Two masking discs on a marking robot rise and fall on a stainless rod that turns between two aluminium posts. Each end of the rod needs a bearing.

1. Datum: the post's inner face. It has a blind bore, 12 mm across and 6 mm deep.
2. The rod ends in a journal 8 mm across and 7 mm long. Behind it is a shoulder 9.96 mm across, with a 0.3 mm chamfer that leaves its flat face 9.36 mm across.
3. The posts' faces are 188 mm apart and the shoulders 183.6 mm. Total end float: 0.3 to 0.5 mm.
4. An arm slides along the rod and has to stop 2 mm short of the post.
5. Loads: 100 N across the rod and 100 N along it, when a disc meets a stone. The rod swings slowly through 37 degrees.
6. Paint mist and grit reach it, and nobody will oil it.
7. 300 a year.

Dry running in paint and grit points to acetal, which needs no oil and doesn't rust. The loads are small: 100 N on an 8 × 7 mm journal is 1.8 MPa, and the shoulder presses on its narrow ring with about 6 MPa.

A collar, 16 mm across and 2 mm thick, does three jobs. It takes the rod's thrust, it leaves 0.2 mm of float at each end, and it is the stop that the sliding arm meets.

The seat is 12.1 mm across, a 0.1 mm press in the post, and 5 mm long, so it never bottoms in the bore. Pressing it in closes the hole a little, so I bore it to 8.2 mm to keep the journal free. Once the rod is in place, its shoulder also keeps the bush from creeping out.

Seat and bore are turned in one chucking from rod, so they run true to each other.

CAD program (CadQuery, mm):

```python
"""Pivot bush."""

import cadquery as cq

BUSH_D = 12
BUSH_L = 5
COLLAR = 2

COLLAR_D, JOURNAL_D, BUSH_PRESS = 16, 8, 0.1
BUSH_BORE = JOURNAL_D + 2 * BUSH_PRESS  # closes by half of that play when the bush is pressed in

r = (BUSH_D + BUSH_PRESS) / 2  # pressed into the post, and kept there by the rod's shoulder
result = (
    cq.Workplane("XY")
    .circle(r)
    .extrude(-BUSH_L)
    .faces("<Z")
    .chamfer(0.4)
    .union(cq.Workplane("XY").circle(COLLAR_D / 2).extrude(COLLAR))
    .faces(">Z")
    .workplane()
    .hole(BUSH_BORE)
)
```
